With no bucket fitted, an excavator lifts loads of up to 1,500 kg from a hook on its quick coupler, and the hook must bear twice that without yielding. It stands on a 12 mm cross plate, bent to an outside radius of 37 mm. From the end of the bend the plate's top slopes up toward the front at 27 degrees for 40 mm. For lifting, the coupler is curled until its rear end points down, so the 14.7 kN pulls straight to the rear. Slings and shackle bows are up to 20 mm thick. There is room for 50 mm behind the bent plate and 110 mm above the centre of its bend. It is used outdoors, 600 a year.

The pull is rearward, so the eye's closed end is at the rear and the mouth faces forward and up. When the coupler is curled for lifting, the mouth points up at a slant. A mouth of 20.4 mm would leave bows of 20 only 0.4 mm. A plasma cut in 25 mm plate can be out by about 1 mm, so some hooks would not take them. This mouth is 27 mm wide, and about 23 mm stays free beside the catch when that is pressed in.

The shank under the eye is 23 mm deep and 25 mm thick, and the load passes 28.5 mm from its middle. As a curved beam it sees about 290 MPa at its inner edge with 14.7 kN, and 575 at twice the load. S355 would yield there, so I choose weldable 450 HB wear plate. Plasma cutting suits a 25 mm profile, with generous radii inside the eye.

The foot is cut to the cross plate's bend and slope. That gives about 60 mm of weld on each side and locates the hook lengthwise. From an open mouth a slack sling can slip out and drop the load, and watching it is not enough, so a spring catch that opens only inward closes this one. It turns on a 6 mm pin in a drilled hole through the foot. Its end rests under the tip, which carries no load and is kept short to let the bows in. The eye reaches back until the hook stands 47 mm behind the bent plate. With a 20 mm bow in the eye, that leaves the catch 2 mm to spring shut; in an eye 10 mm shorter it would strike the bow.

I ask the catch's designer for 3 mm sheet, folded to a channel that is 27 mm wide inside and opens toward the eye. Its cheeks are rounded to 7 mm about the pin, which clears an 8 mm weld along the foot. The outside of the face between them lies 12 mm from the pin's centre, and the face runs from 5 to 38 mm along from there. A leg spring on the pin, outside one cheek, bears on the cross plate. No hook may lift without its catch.

The part in CadQuery (millimetres):

```python
"""Lifting hook, drawn flat: x runs to the front, y up and z across the coupler.

The cross plate is called the bridge here. The centre of its bend lies at BRIDGE_BEND, not at the origin.
"""

import math

import cadquery as cq

PLATE = 12
BRIDGE_BEND, BRIDGE_R, BRIDGE_SLOPE = (39, 224), 25, 27  # the cross plate's bend: centre, inside radius, and slope in degrees
BRIDGE_TOP = 40
BRIDGE_LEG = 93
HOOK_T, HOOK_EYE, HOOK_R, HOOK_THROAT = 25, (-5, 282), 40, 17
CATCH_PIN_AT, CATCH_HOLE = (40, 284), 6.5  # for the spring catch's 6 mm pin; high enough for its cheeks to clear the foot's weld


def outline(*corners):
    """Closed outline through the corners (x, y[, radius])"""
    points = [cq.Vector(*c[:2]) for c in corners]
    sketch = cq.Workplane("XY")
    for i, corner in enumerate(corners):
        point = points[i]
        radius = corner[2] if len(corner) > 2 else 0
        back = (points[i - 1] - point).normalized()
        ahead = (points[(i + 1) % len(points)] - point).normalized()
        half = back.getAngle(ahead) / 2
        start = point + back * (radius / math.tan(half))
        sketch = sketch.lineTo(start.x, start.y) if i else sketch.moveTo(start.x, start.y)
        if radius:
            middle = point + (back + ahead).normalized() * (radius / math.sin(half) - radius)
            end = point + ahead * (radius / math.tan(half))
            sketch = sketch.threePointArc((middle.x, middle.y), (end.x, end.y))
    return sketch.close()


def on_bend(radius, angle):
    """A place on the bridge's bend"""
    a = math.radians(angle)
    return BRIDGE_BEND[0] + radius * math.cos(a), BRIDGE_BEND[1] + radius * math.sin(a)


def on_bridge(along, below=0):
    """A place on the bridge's slope, from the end of its bend and below its top face"""
    a = math.radians(BRIDGE_SLOPE)
    up = BRIDGE_R + PLATE - below
    return (
        BRIDGE_BEND[0] + along * math.cos(a) - up * math.sin(a),
        BRIDGE_BEND[1] + along * math.sin(a) + up * math.cos(a),
    )


# Section of the bent bridge plate
bend_middle = (90 + BRIDGE_SLOPE + 180) / 2
bridge = (
    cq.Workplane("XY")
    .moveTo(*on_bridge(0, PLATE))
    .threePointArc(on_bend(BRIDGE_R, bend_middle), on_bend(BRIDGE_R, 180))
    .line(0, -BRIDGE_LEG)
    .line(-PLATE, 0)
    .line(0, BRIDGE_LEG)
    .threePointArc(on_bend(BRIDGE_R + PLATE, bend_middle), on_bridge(0))
    .lineTo(*on_bridge(BRIDGE_TOP))
    .lineTo(*on_bridge(BRIDGE_TOP, PLATE))
    .close()
    .extrude(HOOK_T)
)

# These two names are the coupler's: y runs to the front and z up
(y, z), out, eye = HOOK_EYE, HOOK_R, HOOK_THROAT
hook = (
    outline((y - out, z - out, out - 1), (12, z - out), on_bridge(BRIDGE_TOP - 1), (50, 292, 8), (36, 292, 8), (13, z - eye, eye - 1),
            (y - eye, z - eye, eye - 1), (y - eye, z + eye, eye - 1), (0, z + eye, 15), (15, 309, 3), (14, z + out, 4),
            (y - out, z + out, out - 1))
    .extrude(HOOK_T)
    .cut(bridge)
    .cut(cq.Workplane("XY").center(*CATCH_PIN_AT).circle(CATCH_HOLE / 2).extrude(HOOK_T))
)

result = hook
```
